This part is the floor and back of the recess from which a small laser scanner looks out of a tug's side.

- Datum: x from the middle of the side slot, y from the hull's centreline, z from the floor.
- Side wall: inner face at y 216; slot 408 mm long, z 178 to 220.
- Wall's top flange: underside at z 276, from y 158 outward. M4 screws come down through it at x ±20, y 190. A lid screw's tip reaches 1 mm below it at x 0, y 168.
- Scanner: body 60 (x) × 56 mm, centred at y 187, top at z 181, so it stands up through the floor. Its bracket hangs below on M3 screws at x ±48, y 187. Scanner mass 380 g.
- View: 160° outward, unobstructed.
- A separate roof lies at z 224 and is welded to the tray. A tab at each of its ends hangs down to z 175, at x ±207.5 to ±210.5, y 204.5 to 215.5.
- The battery behind reaches y 125. Above it, from z 187 up, the electronics tray and its units reach y 140.
- Needed: 240 a year.

Since the only support is the flange overhead, the tray hangs from it. One 3 mm S235 blank is laser-cut and folded: a floor at z 175 to 178, level with the slot's lower edge, a 96 mm wide back wall, and a top tongue with two M4 threads.

The scanner's weight is no problem: 0.38 kg × 9.81 × 42.5 mm is 0.16 N m, about 1 MPa in the back wall. The thickness serves threads and welding.

Two wings slope back from the slot's ends at about 20°, behind the scanner's line of sight, and close the recess up to the roof at z 224. They end 12 mm short of the side wall, where the roof's end tabs close the gap. The floor opening is 62 mm wide, 1 mm clear of the body on each side, and runs out through the front edge. A 6 mm hole in the tongue clears the lid screw's tip.

CAD program (CadQuery, mm):

```python
"""Scanner tray."""

from math import hypot
import cadquery as cq

SIDES = (-1, 1)
DECK_Z, SKIN_T = 283, 3
TOP_Z = DECK_Z - SKIN_T
HALF_W = 220
WALL_T = 4
INNER_W = HALF_W - WALL_T
UNDER_Z = TOP_Z - WALL_T
GAP = 0.5
SIDE_SLOT_Z = (178, 220)
LID_SCREWS = [(x, s * 168) for x in (-555, 0, 555) for s in SIDES]
DECK_SCREWS = [(s * 38, 192) for s in SIDES]
SCANNER = (60, 56, 52)
SIDE_SCANNER_Y = 187
RECESS_L, RECESS_FRONT, RECESS_BACK, RECESS_BACK_W, RECESS_H = 206, 207, 149, 48, 46
RECESS_SEAM, RECESS_NOTCH = (54, 181, 2), (45, 195, 3)
RECESS_SCREWS = [(s * 20, 190) for s in SIDES]

LID_SCREW_RELIEF = (0, LID_SCREWS[-1][1])
RECESS_Z = SIDE_SLOT_Z[0] - SKIN_T
RECESS_TAPS = [(s * 48, SIDE_SCANNER_Y) for s in SIDES]


def make_scanner_tray():
    """The V-shaped recess behind a side slot; it hangs from the wall's flange by its back wall.
    Here z 0 is the tray's underside, which is z 175 in the brief; x and y are the brief's."""
    t, front, top = SKIN_T, INNER_W - GAP, UNDER_Z - RECESS_Z
    w, rise = RECESS_BACK_W, RECESS_H - t
    (seam_from, seam_to, seam), (notch_x, notch_y, notch) = RECESS_SEAM, RECESS_NOTCH
    half = [(w + 3, RECESS_BACK), (RECESS_L, RECESS_FRONT), (RECESS_L, front), (seam_to, front), (seam_to, front - seam), (seam_from, front - seam), (seam_from, front)]
    dx, dy = half[1][0] - half[0][0], half[1][1] - half[0][1]
    run, reach = hypot(dx, dy), 3  # the wings reach on to close the corners

    # floor
    window = (
        cq.Workplane("XY")
        .center(0, SIDE_SCANNER_Y + 5)
        .rect(SCANNER[0] + 2, SCANNER[1] + 12)
        .extrude(t)
        .edges("|Z")
        .fillet(5)
    )
    slit = cq.Workplane("XY").center(0, notch_y).rect(2 * notch_x, notch).extrude(t)
    taps = cq.Workplane("XY").pushPoints(RECESS_TAPS).circle(3 / 2).extrude(t)
    tray = (
        cq.Workplane("XY")
        .polyline(half + [(-x, y) for x, y in half[::-1]])
        .close()
        .extrude(t)
        .cut(window)
        .cut(slit)
        .cut(taps)
    )

    # wings, folded up from the slanted edges
    edge = cq.Plane(origin=(*half[0], t), xDir=(dx, dy, 0), normal=(dy, -dx, 0))
    bend = (
        cq.Workplane(edge)
        .moveTo(0, -t)
        .rect(run, t, centered=False)
        .revolve(90, (run, t), (0, t))
    )
    wing = (
        cq.Workplane(edge)
        .workplane(offset=t)
        .polyline([(0, t), (run, t), (run, t + rise), (-reach, t + rise), (-reach, t + 1)])
        .close()
        .extrude(t)
        .union(bend)
    )
    tray = tray.union(wing).union(wing.mirror("YZ"))

    # back wall with its top flange
    inner, outer = RECESS_BACK - t, RECESS_BACK - 2 * t
    flange_end = DECK_SCREWS[0][1] + 10
    back = (
        cq.Workplane("YZ")
        .moveTo(RECESS_BACK + 1, 0)
        .lineTo(RECESS_BACK, 0)
        .tangentArcPoint((outer, 2 * t), relative=False)
        .lineTo(outer, top - 2 * t)
        .tangentArcPoint((RECESS_BACK, top), relative=False)
        .lineTo(flange_end, top)
        .lineTo(flange_end, top - t)
        .lineTo(RECESS_BACK, top - t)
        .tangentArcPoint((inner, top - 2 * t), relative=False)
        .lineTo(inner, 2 * t)
        .tangentArcPoint((RECESS_BACK, t), relative=False)
        .lineTo(RECESS_BACK + 1, t)
        .close()
        .extrude(w, both=True)
    )
    screws = (
        cq.Workplane("XY", origin=(0, 0, top))
        .pushPoints(RECESS_SCREWS)
        .circle(4 / 2)
        .extrude(-t)
    )
    relief = (
        cq.Workplane("XY", origin=(*LID_SCREW_RELIEF, top))
        .circle(6 / 2)
        .extrude(-t)
    )
    return tray.union(back).cut(screws).cut(relief)


result = make_scanner_tray()
```
